- First reduction in a robot puppy's three drives: one moves the legs, two drive wheels.
- Sits on a motor shaft 2.0 mm across, knurled, that stands 9 mm out of the motor's face. A bearing boss takes up the first 1.6 mm.
- Turns acetal gears of module 0.5: one with 30 teeth, its axis 10.19 mm from the shaft and 8 mm ahead of the motor's face; two with 20 teeth, 7.69 mm away and 7 mm ahead.
- One turn moves a gear by one tooth. The legs must hold their pose with the motor off.
- The motor gives 3.7 mN m stalled, at up to 13,000 rpm. Greased; friction about 0.15.
- 300,000 a year, one design for all three places.

One tooth per turn means a single start. On a 5 mm pitch diameter the lead angle is atan(0.5 / 5) = 5.7°, below the friction angle of 8.5°, so the gear can't drive the worm back.

I mould it in nylon, which runs well on acetal. The mould splits along the axis and a core pin forms the bore, so the thread needs no unscrewing. Beside the parting line one flank is undercut by up to 0.04 mm. Nylon should give that much as the mould opens, but the first mouldings must be looked at for scraped flanks there.

- The bore is 1.95 mm, a press fit of 0.05 mm on the knurled shaft. Under the thread 0.9 mm of wall is left.
- The thread runs over the full 9 mm. With its middle 7 mm from the motor's face, the worm starts 0.9 mm clear of the boss, grips 6.5 mm of shaft and covers both mesh points.
- The groove is 0.74 mm wide at the pitch line, so the thread is the thicker side. The gears' teeth are thinned to 0.735 mm to enter it. The backlash comes from the centres, which lie 0.19 mm further apart than the pitch circles ask: 2 × 0.19 × tan 20° = 0.14 mm. The gears' teeth are straight and the thread slants across them by 5.7°, which takes about 0.035 mm of that on each flank: 0.14 − 2 × 0.035 = 0.07 mm of play is left.

At stall the thrust is 1.48 N / 0.264 = 5.6 N, which is light for this thread.

The model, in FreeCAD:

```python
"""Worm. z runs along the motor's shaft, away from the motor; z = 0 is the worm's middle, 7 mm ahead of the motor's face.
One right-hand start; the middle of its thread crosses +x at z = 0. The backlash comes from the centre distance."""

import math
import FreeCAD as App
import Part
from FreeCAD import Vector

MODULE = 0.5
WORM_D = 5
WORM_L = 9
WORM_BORE = 1.95
WORM_GROOVE = 0.74


def tan(angle):
    return math.tan(math.radians(angle))


lead, root, tip = math.pi * MODULE, WORM_D / 2 - 1.25 * MODULE, WORM_D / 2 + MODULE
gap = lambda r: WORM_GROOVE / 2 + (r - WORM_D / 2) * tan(20)
corners = [Vector(r, 0, s * gap(r)) for r, s in ((root, -1), (tip + 0.05, -1), (tip + 0.05, 1), (root, 1))]
groove = Part.makePolygon(corners + corners[:1])
helix = Part.Wire(Part.makeHelix(lead, lead, WORM_D / 2))
turn = helix.makePipeShell([groove], True, True)

worm = Part.makeCylinder(tip, WORM_L, Vector(0, 0, -WORM_L / 2))
# the seam goes to +y, clear of the ends of the turns
worm.rotate(Vector(0, 0, 0), Vector(0, 0, 1), 90)
for k in range(-4, 3):
    worm = worm.cut(turn.translated(Vector(0, 0, (k + 0.5) * lead)))
worm = worm.cut(Part.makeCylinder(WORM_BORE / 2, WORM_L, Vector(0, 0, -WORM_L / 2)))

result = worm
Part.show(result)
```
